This is the lower half of a motor mount at the tip of a drone's arm. Measure from the rotor's vertical axis (x outward) and the arm tube's axis.

- The carbon tube, 16 mm outside, arrives from inboard and ends at x = -26.
- The upper half meets this one at the tube's axis. It has clearance holes for 2.2 mm tapping screws at x = -32 and -52, 12.5 mm either side.
- Four M2.5 screws at x = ±20, y = ±17 rise from a guard below, through 18 mm spacers, 4 mm outside, that bear on this half, then through both halves, to nuts on the motor plate.
- A speed controller's top face lies 13 mm below the axis, from x = -54 to 12. Foam, 32 × 22 mm and 9 mm thick, is squeezed to 8 mm above it.
- Four leads, up to 2.4 mm thick, leave the tube and must turn down near x = 22.

The rotor lifts with 21 N and twists with 0.42 N m. We make 1,800 a year, for outdoor use.

At 1,800 a year a mould pays, and one shot forms ring, sleeve and bosses. I use PA6-GF30, parted on the split with 1° of draft.

The sleeve grips the tube from x = -58 to the stop at -26, with 2.5 mm under the tube and four ribs across. At the sleeve's middle the lift makes 21 × 42 = 880 N mm, which is light for a 32 mm grip. The sleeve's face stops 0.2 mm short of the split, so the tapping screws squeeze the tube. Their pilot holes are 1.7 mm.

The four bolt bosses carry lands that stop only 0.05 mm short. They meet soon after the sleeve grips, so the long screws clamp a solid stack and cannot bend the ring far. Brass inserts, 4 mm long, sit in these bosses.

A 1.6 mm floor, with its underside 5 mm below the axis, gives the foam its 8 mm. The leads drop through a 6 × 16 mm window at x = 22.5. The 13 mm wire way behind the tube's stop reaches 6.5 mm below the axis, deeper than the floor, so it leaves a second opening from x = -24 to -20.5, about 8 mm wide. Lead the wires over it to the window.

CAD program (FreeCAD, mm):

```python
"""Lower mount, drawn upside down: z runs down from the tube's axis, x outward from the rotor's axis."""

import math
import FreeCAD as App
import Part
from FreeCAD import Vector

DRAFT = 1
CLEAR = {2.2: 2.4, 2.5: 2.7, 3: 3.2}
PILOT = 1.7                                     # for the 2.2 tapping screws
INSERT_D, INSERT_L = 3.5, 4                     # the hole that the insert asks for; its 3.9 knurl melts into the wall
TUBE_D = 16
MOUNT_H, MOUNT_FLOOR = 5, 1.6
MOUNT_RIM = ((29, 10), (22, 20), (-22, 20), (-27, 10))
MOUNT_ROOM = ((26.5, 9), (20.5, 17.5), (-20.5, 17.5), (-22.5, 10))
MOUNT_BOLTS, MOUNT_BOSS = (40, 34), 7.2
MOUNT_LAND, LAND_GAP = 6.8, 0.05                # lands on the bosses: they meet just after the sleeve grips, so that the plate's bolts can't overbend the rings
MOUNT_PORT = (22.5, 6, 16)                      # wire window in the floor: place, length, width
SLEEVE, SLEEVE_H, SLEEVE_GAP = (-58, -24), 10.5, 0.2
SLEEVE_RIBS, RIB_W, RIB_REACH = (-55, -46.5, -38, -29.5), (5, 1.8), 9.8
TUBE_END, WIRE_WAY = -26, 13
EARS, EAR_Y, EAR_D, EAR_H = (-32, -52), 12.5, 6.4, 6.5

lean = math.tan(math.radians(DRAFT))


def outline(points, z=0):
    return [Vector(x, y, z) for x, y in points]


def oblong(x0, x1, y0, y1, z=0):
    return outline([(x0, y0), (x1, y0), (x1, y1), (x0, y1)], z)


def both_sides(half):
    return [*half, *[(x, -y) for x, y in reversed(half)]]


def corners(length, width, x=0, y=0):
    return [(x + i * length / 2, y + j * width / 2) for i in (-1, 1) for j in (-1, 1)]


def face(points):
    return Part.Face(Part.makePolygon([*points, points[0]]))


def flat_sided(sections):
    """Solid with flat sides through polygons that have the same number of corners."""
    faces = [face(sections[0]), face(sections[-1])]
    for low, high in zip(sections, sections[1:]):
        for i in range(len(low)):
            faces.append(face([low[i - 1], low[i], high[i], high[i - 1]]))
    solid = Part.Solid(Part.Shell(faces))
    if solid.Volume < 0:
        solid.reverse()
    return solid


def drafted(points, height):
    """Prism on a counterclockwise polygon, leaning inward by the draft."""
    inward = []
    for a, b in zip(points, [*points[1:], points[0]]):
        n = Vector(a.y - b.y, b.x - a.x, 0)
        n.normalize()
        inward.append(n)
    top = []
    for i, point in enumerate(points):
        a, b = inward[i - 1], inward[i]
        top.append(point + (a + b) * (height * lean / (1 + a.dot(b))) + Vector(0, 0, height))
    return flat_sided([points, top])


def drafted_disc(x, y, z, d, height, slope, seam):
    """Cone with its seam at the given angle, to keep it off the visible faces."""
    cone = Part.makeCone(d / 2, d / 2 + height * slope, height, Vector(x, y, z))
    cone.rotate(Vector(x, y, z), Vector(0, 0, 1), seam)
    return cone


def hole(x, y, d, z=-10, height=40):
    return Part.makeCylinder(d / 2, height, Vector(x, y, z))


EAR_HOLES = [(x, s * EAR_Y) for x in EARS for s in (-1, 1)]
BOLT_HOLES = corners(*MOUNT_BOLTS)


def tube_seat():
    """The tube's seat, with its stop and the wire way behind it."""
    half = outline([(SLEEVE[0] - 20, 0), (SLEEVE[0] - 20, TUBE_D / 2), (TUBE_END, TUBE_D / 2), (TUBE_END, WIRE_WAY / 2),
                    (MOUNT_ROOM[-1][0] + 2, WIRE_WAY / 2), (MOUNT_ROOM[-1][0] + 2, 0)])
    return face(half).revolve(Vector(0, 0, 0), Vector(1, 0, 0), 360)


def mount_room():
    height = MOUNT_H - MOUNT_FLOOR
    room = drafted(outline(both_sides(MOUNT_ROOM)), height)
    return room.cut([drafted_disc(x, y, 0, MOUNT_BOSS, height, lean, 90 if y > 0 else -90) for x, y in BOLT_HOLES])


rim = drafted(outline(both_sides(MOUNT_RIM), SLEEVE_GAP), MOUNT_H - SLEEVE_GAP)
sleeve = flat_sided([oblong(SLEEVE[0] + z * lean, SLEEVE[1] - z * lean, -y, y, z)
                     for z, y in ((SLEEVE_GAP, 11), (EAR_H - 1, 10.7), (SLEEVE_H, 4.5))])
parts = [sleeve]
for x in SLEEVE_RIBS:
    parts.append(flat_sided([oblong(x - w / 2, x + w / 2, -y, y, z)
                             for w, y, z in zip(RIB_W, (RIB_REACH, RIB_REACH - 1), (EAR_H - 1.5, SLEEVE_H - 0.2))]))
for x, y in EAR_HOLES:
    parts.append(drafted_disc(x, y, SLEEVE_GAP, EAR_D, EAR_H - SLEEVE_GAP, -lean, -90 if y > 0 else 90))
for s in (-1, 1):
    parts.append(drafted(oblong(*sorted(EARS), *sorted((s * 9, s * EAR_Y)), SLEEVE_GAP), 2))
for x, y in BOLT_HOLES:
    parts.append(drafted_disc(x, y, SLEEVE_GAP, MOUNT_BOSS, MOUNT_H - SLEEVE_GAP, -lean, -90 if y > 0 else 90))
    parts.append(hole(x, y, MOUNT_LAND, LAND_GAP, SLEEVE_GAP - LAND_GAP))
body = rim.multiFuse(parts).removeSplitter()

body = body.cut(tube_seat())
body = body.cut(mount_room())

x, length, width = MOUNT_PORT
port = Part.makeBox(length, width, 40, Vector(x - length / 2, -width / 2, -10))
port = port.makeFillet(2, [e for e in port.Edges if e.BoundBox.ZLength > 30])
body = body.cut(port)

for x, y in BOLT_HOLES:
    body = body.cut(hole(x, y, CLEAR[2.5]))
    body = body.cut(hole(x, y, INSERT_D, MOUNT_H - INSERT_L, 2 * INSERT_L))
for x, y in EAR_HOLES:
    body = body.cut(hole(x, y, PILOT))

result = body.removeSplitter()
Part.show(result)
```
